Keep dust out of a robot's goods bay when its powered side door is shut.

- The door turns about an upright axis. The doorway's corners, as distance from that axis and height, are (69, 0), (302, 0), (292, 307) and (107, 307) mm, each rounded to 32 mm.
- With the door shut, its flat back lies 3 mm outside the frame's flat outer face.
- Two 10 mm round buffers stand on the frame beside the far edge and leave 8 mm free between themselves and the opening.
- The drive closes the door with 3 N m at most. At least 0.5 N m must be left over for friction.
- Goods and hands pass through the opening many times a day.
- Indoors, no water.
- 400 a year.

The closing torque decides this part. A rubber profile would seal better, but dust needs only light contact, and the drive has little to spare.

I choose a flat ring of self-adhesive open-cell polyurethane foam, 4 mm wide and 4 mm thick. The shut door squeezes it to 3 mm, a quarter, at which this foam presses with 3 kPa at most. The ring is about 1 m long, so the force is 1,000 × 4 × 0.003 = 12 N. At a mean 0.19 m from the hinge that takes 2.3 N m and leaves 0.7.

The ring starts 1 mm outside the doorway's edge, where passing goods do not catch it, and ends 5 mm out, clear of the buffers. It is die-cut in one piece, so there is no joint to open at a corner. It sticks to the frame, because the door's back moves past people's hands.

CAD program (build123d, mm):

```python
"""Door seal. x runs inward, and the frame's outer face is x = 6; the door's axis stands at y = -156, and the doorway's lower edge is z = 243."""

from build123d import *

FRAME_IN = 6  # the frame's outer face
DOORWAY = [(-87, 243, 32), (146, 243, 32), (136, 550, 32), (-49, 550, 32)]
SEAL_W, SEAL_T = 4, 4  # open-cell polyurethane of 3 kPa at most, against dust: 2.3 N m squeezes it to 3


def rounded(points):
    """A flat outline through (x, y) or (x, y, corner radius)."""
    face = Face(Wire.make_polygon([(p[0], p[1], 0) for p in points]))
    for p in points:
        if len(p) > 2 and p[2]:
            face = face.fillet_2d(p[2], [face.vertices().sort_by_distance((p[0], p[1], 0))[0]])
    return face if face.normal_at().Z > 0 else -face


def grown(face, by):
    wire = face.outer_wire().offset_2d(by)
    return Face(wire) if Face(wire).normal_at().Z > 0 else -Face(wire)


def prism(outline, plane, start, end):
    """The outline, laid on the plane and drawn along its normal from start to end."""
    return [Solid.extrude(plane.offset(start) * face, plane.z_dir * (end - start)) for face in outline.faces()]


with BuildPart() as seal:
    add(prism(grown(rounded(DOORWAY), 1 + SEAL_W) - grown(rounded(DOORWAY), 1), Plane.YZ, FRAME_IN - SEAL_T, FRAME_IN))

result = seal.part
```
